A slatted towel shelf in a bathroom vanity needs an end slat at each side, where the corner posts stand in the way.

1. Take the posts' outer side faces as datum. The two posts are 60 mm square with 2 mm rounded corners, and 413 mm apart; the frame is 533 mm deep over them.
2. Between the posts runs a side rail, 25 mm thick, from 12 to 37 mm in. The slat is fixed to it from below, out of sight.
3. Front and rear rails, also 25 mm thick and set 12 mm behind the frame's front and rear faces, run inwards from the posts at the same height.
4. The next slat starts 95.5 mm in; leave at least 10 mm for drips. Tops are level, 18 mm above the rails.
5. It carries 200 N anywhere and gets wet.
6. 2,000 a year, two for each vanity.

Stopping the slat between the posts would leave holes in the shelf's corners, so it is notched round them. It is 523 mm long and 77 mm wide, and starts 5 mm in, which leaves a 13.5 mm gap to its neighbour.

The notches clear each post by 1 mm. Their inside corners keep the router's 3.5 mm radius, and the posts' rounded corners fit inside that. Beside each post a strip 21 mm wide remains and rests on the front or rear rail. A 200 N load at the notch puts 185 N on that rail, 36.5 mm away: 185 x 36.5 / (21 x 18² / 6) = 6 MPa. That is light work for oak with the grain along the slat.

Two blind holes, 6 mm wide and 12 mm deep, take pins from the side rail and leave 6 mm of wood above them. The top edges outside the notches are eased to 1.5 mm for the towels.

The part in CadQuery (millimetres):

```python
"""Outer slat, lying along x with its middle on x = 0 and its underside on z = 0.
Its outer edge is on y = 0, 5 mm in from the posts' outer side faces, and +y points to the next slat."""

import cadquery as cq

WIDTH = 762
DEPTH = 533
POST = 60
RAIL_T = 25
ROUTED_R, NOTCH_PLAY = 3.5, 1  # inside corners
SHELF_RAIL_IN = 12
SLATS, SLAT_W, SLAT_T, SLAT_PITCH, SLAT_IN, SLAT_R = 7, 70, 18, 83.5, 5, 1.5
SLAT_L = DEPTH - 2 * SLAT_IN
SLAT_XS = [(k - (SLATS - 1) / 2) * SLAT_PITCH for k in range(SLATS)]
OUTER_SLAT_W = WIDTH / 2 - SLAT_IN - (SLAT_XS[-1] + SLAT_PITCH - SLAT_W / 2)
PIN_D = 6
PIN_IN_SLAT = 12
PIN_IN = SHELF_RAIL_IN + RAIL_T / 2
SIDE_PINS = [-160, 160]


def slat(width, pins, pin_y):
    return (
        cq.Workplane("XY")
        .box(SLAT_L, width, SLAT_T, centered=(True, False, False))
        .faces(">Z")
        .edges()
        .fillet(SLAT_R)
        .copyWorkplane(cq.Workplane("XY"))
        .pushPoints([(x, pin_y) for x in pins])
        .circle(PIN_D / 2)
        .cutBlind(PIN_IN_SLAT)
    )


def slat_notches():
    x, y = (DEPTH - POST) / 2, POST / 2 - SLAT_IN
    return (
        cq.Workplane("XY")
        .pushPoints([(-x, y), (x, y)])
        .rect(POST + 2 * NOTCH_PLAY, POST + 2 * NOTCH_PLAY)
        .extrude(SLAT_T)
        .edges("|Z")
        .fillet(ROUTED_R)
    )


result = slat(OUTER_SLAT_W, SIDE_PINS, PIN_IN - SLAT_IN).cut(slat_notches())
```
